We need something to hold an M4 nut inside a closed square tube, where no spanner reaches. The tube is 20 mm outside and 17.6 mm inside. A slot 4.5 mm wide runs along the middle of its top wall and gives the screw 31 mm of travel, so that a bracket on top can be moved and clamped again. The nut is 7 mm across flats and 3.2 mm high. The screw's tip ends 3.8 mm below the top wall's inner face. The clamping force must go from the nut straight into the tube wall. The piece goes in from the tube's open end, has to slide with the bracket, and must keep the nut from turning or dropping while the screw is out. Ten a year.

The tube itself can stop the rotation, so the carrier is a square block, 17.2 mm across, that slides in the 17.6 mm bore. A hexagonal pocket of 7.2 mm holds the nut.

The pocket is 3.0 mm deep and the nut 3.2 mm high, so the nut stands 0.2 mm proud. When the screw is tightened, steel bears on the tube wall and the plastic carries no clamping force. A 4.5 mm hole through the pocket's floor gives the screw's tip somewhere to go.

Below the floor the block is hollow, with walls of 1.3 mm. It still spans the full height of the tube, so the nut stays up under the slot when the screw is out. A length of 11 mm leaves more than 1.3 mm of wall at each end of the pocket.

For ten pieces with a pocket and a hollow, I print them in PA12 powder, which needs no tool and slides well on aluminium.

CAD program (FreeCAD, mm):

```python
"""Nut carrier. Slides in the waist bar; its top lies on z = 0."""

import math

import FreeCAD as App
import Part
from FreeCAD import Vector

CLEAR = {3: 3.4, 4: 4.5}  # clearance holes by thread
PROFILE = 20
WAIST_WALL = 1.2
FOOT_NUT, NUT_CARRIER_L, NUT_CARRIER_WALL = (7, 3.2), 11, 1.3  # nut M4, kept under each slot by a carrier that slides in the tube
PRINT_GAP = 0.2


def rounded_bar(width, depth, radius, top):
    """Bar along x, centred on x and y, with its long edges rounded and its top at z = top."""
    bar = Part.makeBox(NUT_CARRIER_L, width, depth, Vector(-NUT_CARRIER_L / 2, -width / 2, top - depth))
    return bar.makeFillet(radius, [e for e in bar.Edges if abs(e.CenterOfMass.x) < 1e-3])


size, (across, height) = PROFILE - 2 * WAIST_WALL - 2 * PRINT_GAP, FOOT_NUT
carrier = rounded_bar(size, size, 1, 0)
carrier = carrier.cut(rounded_bar(size - 2 * NUT_CARRIER_WALL, size - height - 2 * NUT_CARRIER_WALL, 1.5, -height - NUT_CARRIER_WALL))

radius = (across + PRINT_GAP) / 2 / math.cos(math.radians(30))
corners = [Vector(radius * math.cos(math.radians(a)), radius * math.sin(math.radians(a)), 0) for a in range(30, 390, 60)]
nut = Part.Face(Part.makePolygon(corners + corners[:1])).extrude(Vector(0, 0, PRINT_GAP - height))
carrier = carrier.cut(nut)
carrier = carrier.cut(Part.makeCylinder(CLEAR[4] / 2, 2 * height, Vector(0, 0, -2 * height)))

result = carrier
Part.show(result)
```
